This arm carries one rotor of a folding quadcopter, with the motor's axis 96.7 mm from a vertical 2 mm hinge pin; the rotor lifts up to 1.3 N and twists with 10 mN m. From the pin's axis and the arm's underside: two lugs leave 9.6 mm of height above a 0.3 mm washer within 12 mm of the pin, stops are set for a swing of 122°, the body's flank lies 3.3 mm inboard of the pin when the arm is folded along it, and two spring strips at heights 3.4 to 9.4 stand 3.9 mm inboard of the pin, must hold the arm at both ends, and are passed as the arm is pushed up onto the pin. The motor (two M1.6 holes 10 apart) stands on a 0.8 mm lamp board 15.4 across, inside a light ring with a 15.6 spigot and two claws, 5 wide, that reach 0.95 mm below the board, over a foot 18 across, and five wires up to 0.7 thick run to the body; a 1.1 mm cover closes the arm from below, on two 1.4 mm tapping screws 27 and 70 mm from the motor's axis toward the pin, with seats that stand 1.1 mm up into the arm; 60,000 a year.

Stiffness at low mass points to PA6-GF30, injection moulded as a channel with 1 mm walls. It opens downward, so the wires are laid in from below and a two-plate mould suffices.

A straight beam 9.6 mm wide would reach 4.8 mm inboard when folded, but the flank is at 3.3. So the root is cranked by 22° and the beam runs 4.3 mm to the side. The root is 9.4 mm high to fit the lugs; beyond them the beam rises to 14 mm.

The hub is a cam. Two flats at 4.4 mm, 122° apart, bow the springs by 0.5 mm; the lobe between them, at 5.25 mm, bows them by 1.35, so the arm snaps home once it turns past the edge of either flat. A wedge at the cam's top edge spreads the springs as the arm goes on. The wires pass underneath, below 3.4 mm.

The pod's well is 15.7 mm wide. Screws from the foot pass its 1.1 mm floor into the motor and clamp the stack.

CAD program (build123d, mm):

```python
"""Rear left arm."""

import math
from collections import namedtuple
from functools import cache
from build123d import *

THIN = 1.0  # the arm's walls
DRAFT = 0.7
SLOPE = math.tan(math.radians(DRAFT))
Screw = namedtuple("Screw", "d head height pilot clear seat")
SMALL = Screw(1.4, 2.7, 1.15, 1.1, 1.6, 2.9)  # tapping screws of the arm's cover
M16 = Screw(1.6, 3.2, 1.3, 1.6, 1.8, 3.5)  # ISO 7045 M1.6 under the motors
Arm = namedtuple("Arm", "y z heading length offset ramp root_top tip_top pod turn")
FRONT = Arm(y=35, z=43, heading=32, length=102, offset=6.2, ramp=16, root_top=14.4, tip_top=12.6, pod=9.7, turn=43)
REAR = Arm(y=-39, z=10.6, heading=-32.5, length=96.6, offset=4.3, ramp=14.2, root_top=14, tip_top=10.4, pod=6.1, turn=0)
FOLD = 122
CRANK = 22
ROOT_HALF, ROOT_H, BEAM_HALF, TIP_HALF = 4, 9.4, 4.8, 3.8
PIN_D = 2
CAM_R, CAM_FLAT, CAM_Z, CAM_CORE = 4.9, 4.4, 3.4, 6.2
CAM_PEAK, CAM_HEEL_R, CAM_LEAD = 5.25, 0.6, (0.7, 1.3)  # the lobe between the flats; the corners where they meet it; the lead-in
LEAF_H = ROOT_H - CAM_Z
COVER_T = 1.1
COVER_SCREWS = (-70, -27)
POD_R = 9
MOTOR_SINK = 2.5
LAMP_BOARD_T = 0.8
FLOOR = 1.1
LAMP_FLAT = 6.3
RIM_CHAMFER = 0.5
MOTOR_SCREW_R = 5
ADD, CUT, KEEP = Mode.ADD, Mode.SUBTRACT, Mode.INTERSECT


def outline(corners, height=0, inset=0, on=Plane.XY, least=0.3):
    """A sketch through corners (u, v, radius), moved in by inset."""
    if sum(a[0] * b[1] - a[1] * b[0] for a, b in zip(corners, corners[1:] + corners[:1])) < 0:
        corners = corners[::-1]
    spots = [Vector(c[0], c[1]) for c in corners]
    turns = []
    for k, spot in enumerate(spots):
        a, b = (spot - spots[k - 1]).normalized(), (spots[(k + 1) % len(spots)] - spot).normalized()
        inward = Vector(-a.Y - b.Y, a.X + b.X) / (1 + a.dot(b))
        spot = spot + inward * inset + Vector(0, 0, height)
        if len(corners[k]) < 3 or not corners[k][2]:
            turns.append([spot])
            continue
        radius = max(corners[k][2] - inset * math.copysign(1, a.cross(b).Z), least)
        half = math.acos(a.dot(b)) / 2
        run, bulge = radius * math.tan(half), radius * (1 / math.cos(half) - 1)
        turns.append([spot - a * run, spot + (b - a).normalized() * bulge, spot + b * run])
    turns = [[on.from_local_coords(p) for p in turn] for turn in turns]
    edges = []
    for turn, after in zip(turns, turns[1:] + turns[:1]):
        if len(turn) == 3:
            edges.append(Edge.make_three_point_arc(*turn))
        edges.append(Edge.make_line(turn[-1], after[0]))
    return Face(Wire(edges))


def both(half):
    """A whole plan from its right half."""
    return [*half, *[(-c[0], *c[1:]) for c in reversed(half)]]


def rect(u0, u1, v0, v1, radius=0):
    return [(u0, v0, radius), (u1, v0, radius), (u1, v1, radius), (u0, v1, radius)]


def ruled(*sketches):
    """A loft with straight flanks through like sketches; flanks that are flat or conical stay so."""
    def flank(a, b):
        if a.geom_type == GeomType.LINE and abs((a % 0).cross((b @ 0 - a @ 0).normalized()).dot(b % 0)) < 1e-9:
            return Face(Wire.make_polygon([a @ 0, a @ 1, b @ 1, b @ 0]))
        if a.geom_type == GeomType.CIRCLE and (b.arc_center - a.arc_center).cross(a.normal()).length < 1e-7 and (a % 0 - b % 0).length + (a % 1 - b % 1).length < 1e-7:
            axis = Axis(a.arc_center, (a @ 0 - a.arc_center).cross(a % 0))
            return Face.revolve(Edge.make_line(a @ 0, b @ 0), math.degrees(a.length / a.radius), axis)
        return Face.make_surface_from_curves(a, b)
    flanks = [flank(a, b) for low, high in zip(sketches, sketches[1:]) for a, b in zip(low.edges(), high.edges())]
    return Solid(Shell([sketches[0], *flanks, sketches[-1]]))


def drafted(corners, start, end, inset, slope, on):
    """A drafted extrusion: full size at start, narrower toward end."""
    taper = slope * abs(end - start)
    return ruled(outline(corners, start, inset, on, 0.3 + taper), outline(corners, end, inset + taper, on))


def pad(plans, start, end, mode=ADD, inset=0, slope=SLOPE, on=Plane.XY):
    """Extrudes one plan, or a pattern of them, with draft."""
    add([drafted(plan, start, end, inset, slope, on) for plan in (plans if isinstance(plans[0], list) else [plans])], mode=mode)


def pocket(plans, mouth, floor, **more):
    pad(plans, mouth, floor, CUT, **more)


def bosses(spots, d, root, tip, mode=ADD, slope=SLOPE, on=Plane.XY):
    """Round bosses of diameter d at their tips, drafted toward their roots."""
    way, height = math.copysign(1, tip - root), abs(tip - root)
    planes = [Plane(on.from_local_coords((u, v, root)), x_dir=on.x_dir, z_dir=on.z_dir * way) for u, v in spots]
    add([Solid.make_cone(d / 2 + slope * height, d / 2, height, p) if slope else Solid.make_cylinder(d / 2, height, p) for p in planes], mode=mode)


def holes(spots, d, mouth, floor, slope=0, on=Plane.XY):
    bosses(spots, d, mouth, floor, CUT, slope, on)


def lead_in(spots, d, mouth, way, size=0.3):
    """Countersinks the mouths of holes of diameter d that run up (1) or down (-1) from there."""
    holes(spots, d - 2 * size, mouth, mouth + way * 2 * size, 1)


def spin(u, v, angle):
    c, s = math.cos(math.radians(angle)), math.sin(math.radians(angle))
    return (u * c - v * s, u * s + v * c)


def stations(arm):
    """Along an arm: middle, heading of the section, half width, height, and the depth of its bevels."""
    elbow, x, y = arm.offset / math.tan(math.radians(CRANK)), arm.length, arm.offset
    return [((0, 0), CRANK, ROOT_HALF, ROOT_H, 0.5), ((elbow, y), CRANK / 2, ROOT_HALF / math.cos(math.radians(CRANK / 2)), ROOT_H, 0.5),
            ((max(arm.ramp, elbow + 1.2), y), 0, ROOT_HALF, ROOT_H, 0.5), ((arm.ramp + 4, y), 0, BEAM_HALF, arm.root_top, 2.9),
            ((x - 13.5, y), 0, TIP_HALF, arm.tip_top, 2.2), ((x - 11.3, y), 0, TIP_HALF + 0.3, arm.pod - 0.1, 0.5), ((x - 6, y), 0, 6.2, arm.pod - 0.1, 0.5)]


@cache
def beam(arm, inset=0):
    """An arm's bevelled beam; with an inset, the channel in it."""
    def rib(middle, heading, half, height, bevel):
        upright = Plane(origin=(*middle, 0), x_dir=(*spin(0, 1, heading), 0), z_dir=(*spin(1, 0, heading), 0))
        side = half - SLOPE * (height - bevel) - inset
        corners = [(half - inset, -inset), (side, height - bevel - inset * 0.7), (side - max(bevel * 1.1 - inset * 0.5, 0.3), height - inset)]
        return outline(both(corners), on=upright)
    rows = stations(arm)
    if inset:
        ramps = [((x + shift * inset, y), *more) for shift, ((x, y), *more) in zip((0.8, 0.8, -1), rows[2:5])]
        rows = [*rows[:2], *ramps, ((arm.length - 11.3 - inset, arm.offset), 0, TIP_HALF, arm.pod - 0.3, 0.7), ((arm.length - POD_R + 1 - inset, arm.offset), 0, TIP_HALF, arm.pod - 0.4, 0.7)]
    with BuildPart() as skin:
        add(ruled(*[rib(*row) for row in rows]))
    return skin.part


def cam_frame(arm):
    """Its x points at the leaves while the arm is open."""
    return Plane.XY.rotated((0, 0, 180 - abs(arm.heading)))


@cache
def cam_plan():
    """A flat for the open and one for the folded arm; each runs out to the round lobe between them."""
    with BuildSketch() as plan:
        with BuildLine():
            heel, peak = (CAM_FLAT, math.sqrt(CAM_PEAK ** 2 - CAM_FLAT ** 2)), spin(CAM_PEAK, 0, FOLD / 2)
            back = (CAM_FLAT, -math.sqrt(CAM_R ** 2 - CAM_FLAT ** 2))
            RadiusArc(spin(-CAM_R, 0, FOLD / 2), back, -CAM_R)
            Line(back, heel)
            RadiusArc(heel, peak, -CAM_PEAK)
            mirror(about=Plane.XZ.rotated((0, 0, FOLD / 2)))
        make_face()
        fillet([plan.vertices().sort_by_distance(corner)[0] for corner in (heel, spin(heel[0], -heel[1], FOLD))], CAM_HEEL_R)
    return plan.sketch.face()


def cam_lead(arm):
    """The wedge that is cut from the open flat where it first meets the leaves: front arms come from above, rear arms from below."""
    end, way = (CAM_Z, 1) if arm is FRONT else (ROOT_H, -1)
    depth, height = CAM_LEAD
    return [(CAM_FLAT - depth, end), (CAM_FLAT + depth, end), (CAM_FLAT + depth, end + way * 2 * height)]


ROOT_RIBS = [rect(-3.6, 10, -0.55, 0.55), *[rect(u, u + 1.1, -3.5, 3.5) for u in (-0.55, 3.25, 9.6)]]


def arm_body(arm):
    motor, eye = [(arm.length, arm.offset)], [(0, 0)]
    floor = arm.pod - MOTOR_SINK - LAMP_BOARD_T
    at_motor = lambda u, v: tuple(a + b for a, b in zip(motor[0], spin(u, v, arm.turn)))
    screws = [at_motor(0, s * MOTOR_SCREW_R) for s in (1, -1)]
    cover = [(arm.length + x, arm.offset) for x in COVER_SCREWS]
    with BuildPart() as cam:
        extrude(cam_plan().moved(Pos(0, 0, CAM_Z)), LEAF_H, dir=(0, 0, 1), taper=DRAFT)
        extrude(outline(cam_lead(arm), on=Plane.XZ), CAM_PEAK, both=True, mode=CUT)
    with BuildPart() as ties:
        bosses(cover, 2.8, arm.root_top, COVER_T)
        add(beam(arm, 0.5), mode=KEEP)
    with BuildPart() as windows:  # for the wires and the light ring's claws
        pad([[(*at_motor(*c[:2]), c[2]) for c in rect(u0, u1, -3.1, 3.1, 0.6)] for u0, u1 in ((-POD_R, -3.4), (LAMP_FLAT - 1, POD_R))], floor, floor - FLOOR, slope=0)
        bosses(motor, 2 * (POD_R - 1.15), floor, floor - FLOOR, KEEP, 0)
    with BuildPart() as part:
        add(beam(arm))
        add(cam.part.moved(cam_frame(arm).location))
        bosses(motor, 2 * (POD_R - SLOPE * arm.pod), 0, arm.pod)
        add(beam(arm, THIN), mode=CUT)
        holes(eye, CAM_CORE, 0, ROOT_H - THIN, SLOPE)
        pocket([spin(*c[:2], CRANK) for c in rect(-6, 3.2, -6, 6)], 0, CAM_Z)  # the wires leave under the cam
        bosses(eye, 4.1, ROOT_H - 0.5, 0)
        pad([[spin(*c[:2], CRANK) for c in rib] for rib in ROOT_RIBS], ROOT_H - 0.5, CAM_Z)
        holes(eye, PIN_D + 0.2, 0, ROOT_H)
        lead_in(eye, PIN_D + 0.2, *((0, 1) if arm is FRONT else (ROOT_H, -1)))
        add(ties.part)
        holes(cover, SMALL.pilot, 0, 5.7)
        # The pod: a well for lamp board, ring and motor, and a room under its floor.
        holes(motor, 2 * (POD_R - 1.15), arm.pod, floor, SLOPE)
        lead_in(motor, 2 * (POD_R - 1.15), arm.pod, -1, RIM_CHAMFER)
        holes(motor, 2 * (POD_R - 1.15), 0, floor - FLOOR, SLOPE)
        pocket(rect(arm.length - POD_R - 2, arm.length - 6, arm.offset - 2.5, arm.offset + 2.5), 0, floor - FLOOR)
        for s in (1, -1):
            pad([(*at_motor(u, s * v), r) for u, v, r in ((-1.9, 3.1, 1.7), (1.9, 3.1, 1.7), (1.9, 8.2, 0), (-1.9, 8.2, 0))], floor - 0.5, 0)
        holes(screws, M16.clear, 0, floor)
        add(windows.part, mode=CUT)
        holes(motor, 3.6, floor, floor - FLOOR)
    return part.part


@cache
def make_rear_arm_left():
    return arm_body(REAR)


result = make_rear_arm_left()
```
